For a mini centrifuge running at 5,000 rpm we need 20,000 rotors a year that each take eight 1.5 or 2 ml tubes, dropped in from above, and give at least 1,000 x g at their tips. A tube is 10.8 mm wide under a 13 mm rim, 40 mm long and weighs up to 3 g; the hub below has a cone 8.0 mm wide at the datum, narrowing upward by 15 degrees a side, and flats 6.05 mm apart, and a 0.7 mm wire clip that grips it lies 6 mm up, under a 19 mm cap. The lid leaves an 80 mm circle 27 mm above the datum and 110 mm at the datum, the deck lies 15 mm below it and no resting tube may touch it, and users pull the rotor off with up to 30 N and wipe it with 70% ethanol.

Upright tubes on this rotor's 21.5 mm hole circle would get only 28 x 21.5 = 600 x g. Sloped at 45 degrees, their tips come to about 49 mm and 1,360 x g, and they still drop in from above. The holes stand 2 x 21.5 x sin 22.5° = 16.5 mm apart, which clears the 13 mm rims.

The body is a 2.4 mm bowl in glass-filled nylon, stiff and proof against ethanol. The mould's halves meet inside the slanted holes, without slides.

At speed a tube pulls with 0.003 x 0.034 x 524² = 28 N. A brim out to 40 mm radius carries eight ribs for the tubes to lean on. At rest a lip under each hole supports the tube to 6 mm depth, so its tip sags less towards the deck.

In the middle are the conical socket and a seat 0.24 mm too small for the cap, which is welded in.

The model, in build123d:

```python
"""Round rotor."""

import math
from build123d import *

UP = (Align.CENTER, Align.CENTER, Align.MIN)
DOWN = (Align.CENTER, Align.CENTER, Align.MAX)


def sin(angle):
    return math.sin(math.radians(angle))


def cos(angle):
    return math.cos(math.radians(angle))


def tan(angle):
    return math.tan(math.radians(angle))


WALL = 2
RIB = 1.3
DRAFT = 0.6
CONE_D = 8
CONE_ANGLE = 15
SOCKET_FLATS = 6.2
SLEEVE_D = 11.5
ROTOR_T, FLOOR_Z, LEAD_IN = 2.4, 7, 0.5
CAP_D = 19
CAP_SINK = 1
CAP_SHEAR = 0.24
BOWL_R, BOWL_ANGLE, CROWN_R, STEP_R, STEP_H, BRIM_R = 11, 45, 27.5, 31.5, 3.5, 40
PLACE_R, PLACE_HOLE, PLACES, CRADLE_L = 21.5, 11, 8, 6  # take 1.5 and 2 ml tubes
BOWL_PLACES = [Rot(0, 0, 360 * k / PLACES) * Pos(0, PLACE_R, FLOOR_Z + (PLACE_R - BOWL_R) * tan(BOWL_ANGLE)) * Rot(BOWL_ANGLE, 0, 0) for k in range(PLACES)]


def post(d, height):
    """A drafted boss or core pin, d across at its tip on z = 0; its root lies at z = height."""
    return Solid.make_cone(d / 2, d / 2 + abs(height) * tan(DRAFT), abs(height), Plane(origin=(0, 0, 0), z_dir=(0, 0, height)))


def rib(length, width, height):
    """A drafted rib, length by width at its tip on z = 0; its root lies at z = height."""
    lean, root = abs(height) * tan(DRAFT), Plane(origin=(0, 0, height), x_dir=(1, 0, 0), z_dir=(0, math.copysign(1, height), 0))
    wedge = Solid.make_wedge(length + 2 * lean, abs(height), width + 2 * lean, lean, lean, length + lean, width + lean)
    return root * Pos(-length / 2 - lean, 0, -width / 2 - lean) * wedge


def turned(*profile):
    """A solid of revolution about z from (radius, z) corners; a third number rounds its corner."""
    with BuildPart() as body:
        with BuildSketch(Plane.XZ) as section:
            Polygon(*[corner[:2] for corner in profile], align=None)
            for r, z, radius in (corner for corner in profile if len(corner) == 3):
                fillet(section.vertices().sort_by_distance((r, z, 0))[0], radius)
        revolve(axis=Axis.Z)
    return body.part


def cone_r(z):
    return CONE_D / 2 - z * tan(CONE_ANGLE)


def with_socket(plate):
    """Gives a rotor the sleeve that sits on the hub's cone, and the seat for clip and cap."""
    with BuildPart() as socket:
        Cone(cone_r(0), cone_r(FLOOR_Z), FLOOR_Z, align=UP)
        Box(SLEEVE_D, SOCKET_FLATS, FLOOR_Z, align=UP, mode=Mode.INTERSECT)
        for z, flare in ((0, LEAD_IN), (2 * LEAD_IN, -LEAD_IN)):
            with BuildSketch(Plane.XY.offset(z)):
                Circle(CONE_D / 2 + flare)
                Rectangle(SLEEVE_D, SOCKET_FLATS + 2 * flare, mode=Mode.INTERSECT)
        loft()
    with BuildPart() as rotor:
        add([plate, post(SLEEVE_D, FLOOR_Z - 2)])
        add(socket.part, mode=Mode.SUBTRACT)
        with Locations((0, 0, FLOOR_Z)):  # a shear joint: the upper step centres the cap, the lower one melts
            Cylinder(CAP_D / 2 + 0.05, 0.3, align=DOWN, mode=Mode.SUBTRACT)
            Cylinder((CAP_D - CAP_SHEAR) / 2, CAP_SINK, align=DOWN, mode=Mode.SUBTRACT)
    return rotor.part


def tube_hole(d, depth, flare):
    """Runs down from z = 0, with a lead-in that leaves a seat for the tube's rim."""
    return turned((0, 1), (d / 2 + (1 + LEAD_IN) * tan(flare), 1), (d / 2, -LEAD_IN), (d / 2, -depth), (0, -depth))


def hole_parting(slope):
    """Where the mould's halves meet in a slanted hole, 3 degrees off upright."""
    return Plane(Pos(0, 0, -ROTOR_T / 2) * Rot(87 - slope, 0, 0))


def bowl_section():
    """The round rotor's (radius, z): upper side outward, then underside inward."""
    crown, shift = FLOOR_Z + (CROWN_R - BOWL_R) * tan(BOWL_ANGLE), ROTOR_T * sin(BOWL_ANGLE)
    brim, inner, drop = crown - STEP_H - (BRIM_R - STEP_R) * tan(BOWL_ANGLE), STEP_R - WALL, ROTOR_T / cos(BOWL_ANGLE)
    return [(0, FLOOR_Z), (BOWL_R, FLOOR_Z), (CROWN_R, crown, ROTOR_T), (STEP_R - 0.2, crown, ROTOR_T), (STEP_R, crown - STEP_H), (BRIM_R, brim), (BRIM_R, brim - shift),
            (BRIM_R - shift, brim - shift), (inner, crown - STEP_H - drop + WALL * tan(BOWL_ANGLE)), (inner - 0.2, crown - drop + (inner - 0.2 - CROWN_R) * tan(BOWL_ANGLE), 0.6),
            (BOWL_R + ROTOR_T * tan(BOWL_ANGLE / 2), FLOOR_Z - ROTOR_T), (0, FLOOR_Z - ROTOR_T)]


section = bowl_section()
crown, (lip, low) = section[2][1] - 1, section[6]
with BuildPart() as cradle:  # keeps a resting tube from sagging on to the deck
    Cylinder(PLACE_HOLE / 2 + RIB, CRADLE_L, align=DOWN)
    split(bisect_by=Plane.XY.offset(-1), keep=Keep.BOTTOM)
    split(bisect_by=hole_parting(BOWL_ANGLE))
with BuildPart() as bowl:
    with Locations([Rot(0, 0, 360 * k / PLACES) * Pos(0, CROWN_R, low) for k in range(PLACES)]):  # ribs on which the spinning tubes lean
        add(rib(1.6, BRIM_R - BOWL_R, crown - low))
    add(turned((CROWN_R - 2, low), (lip - 1, low), (STEP_R - 1, crown - STEP_H), (STEP_R - 1.5, crown), (CROWN_R, crown), (CROWN_R - 2, crown - 2)), mode=Mode.INTERSECT)
    add(turned(*section))
    with Locations(BOWL_PLACES):
        add(cradle.part)
        add(tube_hole(PLACE_HOLE, BRIM_R / 2, BOWL_ANGLE + 1), mode=Mode.SUBTRACT)

result = with_socket(bowl.part)
```
